Two AAA cells lie side by side in a toy, pointing opposite ways, and this part joins them in series at one end. The cells' axes are 10.8 mm apart and 16.5 mm below the top edge of an upright plastic wall, 1.9 mm thick and 19 mm wide. Their ends stop about 2.1 mm short of its inner face. The way down to each cell is a window 7.6 mm wide that reaches 3.5 mm in from the wall. Ribs of the closing shell come down to 0.8 mm above the wall's edge. It carries 0.5 A, briefly 2 A, must go on without tools, and must stay put when cells are pushed in. 100,000 a year.

It has to be spring, conductor and its own fastener, so I stamp it from 0.3 mm phosphor bronze and plate it with nickel. The strip is folded over the wall like a clip. Its jaws lean in to a gap of 1.7 mm and grip the 1.9 mm wall with their ends. The crown stays under the ribs, which stop it from riding up.

Two leaves, each 7 mm wide, hang down through the windows. They part just below the crown, so each can follow its own cell. About 13 mm of each leaf is free, which gives 3 x 110,000 x 0.0158 / 13³, or 2.4 N per mm.

The leaf leans out toward the cell and turns back at its lower end. The cell thus meets a smooth bend when it is pushed in from below, and doesn't catch an edge. All bends have the same 0.6 mm inner radius, twice the thickness.

The model, in build123d:

```python
"""Bridge contact. The origin is midway between the cells, in the middle of the wall's thickness and 0.3 mm above the wall's top edge; the cells lie toward -x.
CELL_Z and CLIP_Z are the heights of the cells' axes and of this origin over the ground on which the toy stands."""

import math
from build123d import *

DRAFT = 0.6
CELL_Y = (49.6, 60.4)
CELL_Z = 10.2
BAY_END = 1.9
CLIP_Z, CLIP_THICK, CLIP_RADIUS, CLIP_WIDE, CLIP_GRIP, CLIP_ROOM = 27.0, 0.3, 0.6, 7.0, 0.2, 0.3
CLIP_FORK_Z = -1.6  # where the bridge's two leaves part
CLIP_CROWN, CLIP_HALF = (BAY_END + CLIP_ROOM + CLIP_THICK) / 2, (BAY_END - CLIP_GRIP + CLIP_THICK) / 2  # the crown clears the wall; the jaws lean in and grip it with their ends
CLIP_PATH = [(CLIP_HALF, -4.3), (CLIP_CROWN, CLIP_THICK / 2), (-CLIP_CROWN, CLIP_THICK / 2), (-CLIP_HALF, -4.0), (-3.3, CELL_Z - CLIP_Z), (-1.9, CELL_Z - CLIP_Z - 2)]


def tan(degrees):
    return math.tan(math.radians(degrees))


def slab(xs, ys, root, tip, draft=DRAFT, radius=0.0):
    """A block from height root to tip, here the gap between the leaves: xs and ys hold at its tip."""
    grow, up = abs(tip - root) * tan(draft), Vector(0, 0, tip - root)
    foot = Face.make_rect(abs(xs[1] - xs[0]) + 2 * grow, abs(ys[1] - ys[0]) + 2 * grow, Plane((sum(xs) / 2, sum(ys) / 2, root), x_dir=(1, 0, 0), z_dir=up))
    foot = foot.fillet_2d(radius + grow, foot.vertices()) if radius else foot
    return Solid.extrude_taper(foot, up, draft) if draft else Solid.extrude(foot, up)


def about(middle, half):
    return middle - half, middle + half


BRIDGE_LEAVES = about(0, (CELL_Y[1] - CELL_Y[0]) / 2)
path = CLIP_PATH
leaves = BRIDGE_LEAVES

wide = max(leaves) - min(leaves) + CLIP_WIDE
with BuildPart() as clip:
    with BuildSketch(Plane.XZ):
        with BuildLine():
            FilletPolyline(*path, radius=CLIP_RADIUS + CLIP_THICK / 2)
        trace(line_width=CLIP_THICK)
    extrude(amount=wide / 2, both=True)
    if len(leaves) > 1:
        add(slab((-5, 0), about(0, wide / 2 - CLIP_WIDE), path[-1][1] - 1, CLIP_FORK_Z, 0), mode=Mode.SUBTRACT)

result = clip.part
```
